Hot air reaches the upper six pan levels of a food cabinet through a duct on each side wall. The cook takes it off by hand to wash it. Heights are measured down from the chamber's roof, widths from the duct's centreline.

- Air arrives through a three-sided spigot, open toward the wall, 298 mm wide, 23 mm deep and 30 mm long.
- Part of the air goes on into a lower duct of 300 x 24 mm, whose top is 703.5 mm down.
- Four headed rivets on the wall: 164 mm either side, 83 and 643 mm down. Neck 6 mm, head 11 mm, 0.9 mm free under the head.
- Pans leave 33 mm free in front of the wall. The wire rails of their hangers cross in front of the duct and leave only 26 mm; the cook unhooks the hangers before taking the duct off.
- Pan ledges lie every 114 mm, the lowest 675 mm down. Each needs air across the top of a shallow pan.
- Moist air at 85 °C, detergent.
- 4,000 a year.

The duct carries only air and its own weight, so 0.61 mm stainless 304 will do. It is laser-cut and folded to a hat section, 300 mm wide and 24 mm deep, which matches the lower duct and stays 2 mm clear of the hangers' rails and 9 mm clear of the pans. All cut edges are brushed round, because the cook handles them.

The wall itself closes the back. That makes the inside easy to wash, and it lets the duct come straight off the three-sided spigot.

Flanges of 26 mm carry four keyholes. The duct is 690 mm long: it overlaps the spigot by 17 mm, and its top hangs 13 mm below the roof, so it can rise the 10 mm that frees it from the rivets. Its lower end stops 0.5 mm above the next duct.

Each level gets a row of five 11 mm holes, 60 mm apart and 32 mm above the ledge. Both ends are open, so the remaining air passes on down.

The part in CadQuery (millimetres):

```python
"""Upper duct. z = 0 is its lower end, 703 mm below the chamber's roof, and z points up; x = 0 is the wall, and x points into the chamber."""

import cadquery as cq

FOIL = 0.61
LEVELS = 6
LEVEL_PITCH = 114
DUCT_W = 300
DUCT_D = 24
DUCT_L = 690
DUCT_KEYS = (60, 620)
DUCT_LIP = 26
DUCT_HOLE = 11
DUCT_HOLE_PITCH = 60
SPACER_NECK = 6
SPACER_HEAD = 11
KEY_DROP = 10
KEY_PLAY = 0.5
BOTH = (-1, 1)

DUCT_STUDS = [(s * (DUCT_W + DUCT_LIP + 2) / 2, z) for s in BOTH for z in DUCT_KEYS]


def pierce(places, d, x=0):
    return cq.Workplane("YZ", origin=(x, 0, 0)).pushPoints(places).circle(d / 2).extrude(3, both=True)


def window(places, w, length):
    return cq.Workplane("YZ").pushPoints(places).rect(w, length).extrude(3, both=True)


def keyholes(body, studs):
    neck = SPACER_NECK + 2 * KEY_PLAY
    return (
        body
        .cut(pierce([(y, z - KEY_PLAY) for y, z in studs], neck))
        .cut(window([(y, z - (KEY_DROP + KEY_PLAY) / 2) for y, z in studs], neck, KEY_DROP - KEY_PLAY))
        .cut(pierce([(y, z - KEY_DROP) for y, z in studs], SPACER_HEAD + 3 * KEY_PLAY))
    )


half = DUCT_W / 2

# one half of the bent foil, inner bend radius FOIL, outer 2 * FOIL
duct = (
    cq.Workplane("XY")
    .moveTo(DUCT_D, 0)
    .lineTo(DUCT_D, half - 2 * FOIL)
    .tangentArcPoint((-2 * FOIL, 2 * FOIL))
    .lineTo(2 * FOIL, half)
    .tangentArcPoint((-FOIL, FOIL))
    .lineTo(FOIL, half + DUCT_LIP)
    .lineTo(0, half + DUCT_LIP)
    .lineTo(0, half + FOIL)
    .tangentArcPoint((2 * FOIL, -2 * FOIL))
    .lineTo(DUCT_D - 2 * FOIL, half - FOIL)
    .tangentArcPoint((FOIL, -FOIL))
    .lineTo(DUCT_D - FOIL, 0)
    .close()
    .extrude(DUCT_L)
    .mirror("XZ", union=True)
)

duct = keyholes(duct, DUCT_STUDS)
duct = duct.cut(
    pierce(
        [(DUCT_HOLE_PITCH * i, 60 + LEVEL_PITCH * k) for i in range(-2, 3) for k in range(LEVELS)],
        DUCT_HOLE,
        DUCT_D,
    )
)

result = duct
```
